This shelf carries tank and mist cups inside a robot's round head, in peroxide fog; 300 a year. Positions are radius and angle from the head's axis. Supports, countersunk M5: 72, every 90° from 0°. Tank posts, M5: 92 at 0/120/240°. Cups, 10 N each, mist outlet on 131 at 60/180/300°; from there (outward, sideways): cup's centre (0, 18); M16 x 1.5 mist heads (−14, ±16), (14, 0); hose spigots (−23, 44), (−23, 59); M4 posts (0, 81), (0, −45). Circuit board, M3, 60 x 70 pattern: 134 at 0°. Pump, M4, 64 apart: 134 at 240°. Level sensors, M4: 94 at 149°, 112 at 99° and 219°. Cable and hose bushes, 18 mm: 147 at 22°, 123 at 26°, 102 at 254°. Tank: 164 across, central, 22 mm outlet flange at 58, 225°. The bowl leaves radius 174, but 161.5 within 38° of 240°. Spills below must be reachable from above.

Nearly everything here is a hole in one plane, so I use one flat plate: 4 mm 5052-H32, laser cut, then drilled and tapped in a jig. Anodising protects it from peroxide.

The cups ask little of the thickness. A full cup overhangs the supports' circle by 60 mm, so 10 N bends the plate with 0.6 N m. Over 100 mm of width that is about 2 MPa. The mist heads need more care: 4 mm gives an M16 x 1.5 thread only 2.7 turns, enough to squeeze a seal.

The outline is a 172 mm radius, 2 mm clear of the bowl, cut back to 161 mm near 240 degrees. A central opening of 58 mm radius saves weight and still leaves a ring 24 mm wide under the tank. A round notch at its edge takes the outlet's flange and stops the tank from turning.

Between 106 and 155 degrees I cut a window that starts 104 to 114 mm from the axis and runs out through the rim. A suction hose reaches the bowl there.

CAD program (CadQuery, mm):

```python
"""Head deck. x and y start on the head's axis, with 0° along +x; z is the height above the ground the robot stands on, so the underside lies at 1247."""

import math
import cadquery as cq

BAYS = (0, 120, 240)
DOORS = (60, 180, 300)
HEAD_R = 210
HATCH_BAY = 240
MIST_BOARD = (70, 80)
BOARD_EDGE = 5
HEAD_POST_R = 72
HEAD_DECK_R = 172
HEAD_DECK_Z = 1247
HEAD_DECK_T = 4
TANK_R = 82
TANK_POST_R = 92
TANK_PORT = (-41, -41)
OUTLET_R = 11
CUP_X = 131
CUP = (72, 112, 81.5)
CUP_Y = 18
CUP_SPIGOTS = [(-23, 44), (-23, 59)]
MIST_HEADS = [(-14, -16), (14, 0), (-14, 16)]
TUBE_WAY = (99, 24)
HEAD_BAY_X = 134
HEAD_DECK_RELIEF = (161, 38)  # the rim is cut back where the bowl leaves less room: radius, angle to each side of 240 degrees
DECK_BUSH_D = 18
CLEARANCE = {3: 3.4, 4: 4.5, 5: 5.5, 6: 6.6, 8: 9}


def sin(angle):
    return math.sin(math.radians(angle))


def cos(angle):
    return math.cos(math.radians(angle))


def polar(r, angle):
    return r * cos(angle), r * sin(angle)


def circle_of(r, angles):
    return [polar(r, a) for a in angles]


def both_sides(*points):
    """Each point and its mirror image across the x axis."""
    return [(x, side * y) for x, y in points for side in (1, -1)]


def corners(x, y):
    return both_sides((x, y), (-x, y))


def shifted(points, dx, dy=0):
    return [(x + dx, y + dy) for x, y in points]


def around(angles, points):
    """The points, turned about the head's axis to each angle."""
    return [(x * cos(a) - y * sin(a), x * sin(a) + y * cos(a)) for a in angles for x, y in points]


def on_cups(points, doors=DOORS):
    return around(doors, shifted(points, CUP_X))


def sector(r0, r1, start, end):
    """A window between two radii and two angles, with straight sides and round corners."""
    return (
        cq.Workplane("XY", origin=(0, 0, HEAD_DECK_Z))
        .polyline([polar(r0, start), polar(r1, start), polar(r1, end), polar(r0, end)])
        .close()
        .extrude(HEAD_DECK_T)
        .edges("|Z")
        .fillet(8)
    )


def board_holes(size):
    return corners(size[0] / 2 - BOARD_EDGE, size[1] / 2 - BOARD_EDGE)


HEAD_POSTS = circle_of(HEAD_POST_R, range(0, 360, 90))
TANK_POSTS = circle_of(TANK_POST_R, BAYS)
LEVEL_EAR = [(0, 20)]
LEVEL_SCREWS = [
    *around([137], shifted(LEVEL_EAR, TANK_R + 10)),
    *on_cups(shifted(LEVEL_EAR, -CUP[0] / 2 - 8, 50), DOORS[:2]),
]  # tank, two cups
HEAD_UNIT_SCREWS = around([HATCH_BAY], both_sides((HEAD_BAY_X, 32))) + LEVEL_SCREWS
HEAD_WAYS = [(136, 56), (110, 54)]
HEAD_BUSHES = HEAD_WAYS + around([HATCH_BAY], [TUBE_WAY])
CUP_SCREWS = [(0, CUP_Y + s * (CUP[1] / 2 + 7)) for s in (1, -1)]

r, angle = HEAD_DECK_RELIEF
relief = (
    cq.Workplane("XY", origin=(0, 0, HEAD_DECK_Z))
    .polyline([(0, 0), *circle_of(2 * HEAD_R, (HATCH_BAY - angle, HATCH_BAY + angle))])
    .close()
    .extrude(HEAD_DECK_T)
    .cut(cq.Workplane("XY", origin=(0, 0, HEAD_DECK_Z)).circle(r).extrude(HEAD_DECK_T))
)

deck = (
    cq.Workplane("XY", origin=(0, 0, HEAD_DECK_Z))
    .circle(HEAD_DECK_R)
    .circle(58)
    .extrude(HEAD_DECK_T)
    .faces(">Z")
    .workplane(origin=(0, 0, 0))
    .pushPoints([TANK_PORT])  # the outlet's flange keys the tank in this notch
    .hole(2 * (OUTLET_R + 0.3))
    .cut(relief)
    .cut(sector(114, HEAD_R, 106, 155))  # a spill is sucked out through here
)

deck = (
    deck.faces(">Z")
    .workplane(origin=(0, 0, 0))
    .pushPoints(HEAD_BUSHES)
    .hole(DECK_BUSH_D)
    .pushPoints(on_cups(CUP_SPIGOTS))
    .hole(9)
    .pushPoints(HEAD_POSTS)
    .cskHole(CLEARANCE[5], 2 * 1.12 * 5, 90)  # for ISO 10642 heads
    .pushPoints(TANK_POSTS)
    .hole(CLEARANCE[5])
    .pushPoints(on_cups(MIST_HEADS))
    .hole(16)  # M16 x 1.5
    .pushPoints(on_cups(CUP_SCREWS) + HEAD_UNIT_SCREWS)
    .hole(4)
    .pushPoints(shifted(board_holes(MIST_BOARD), HEAD_BAY_X))
    .hole(3)
)

result = deck
```
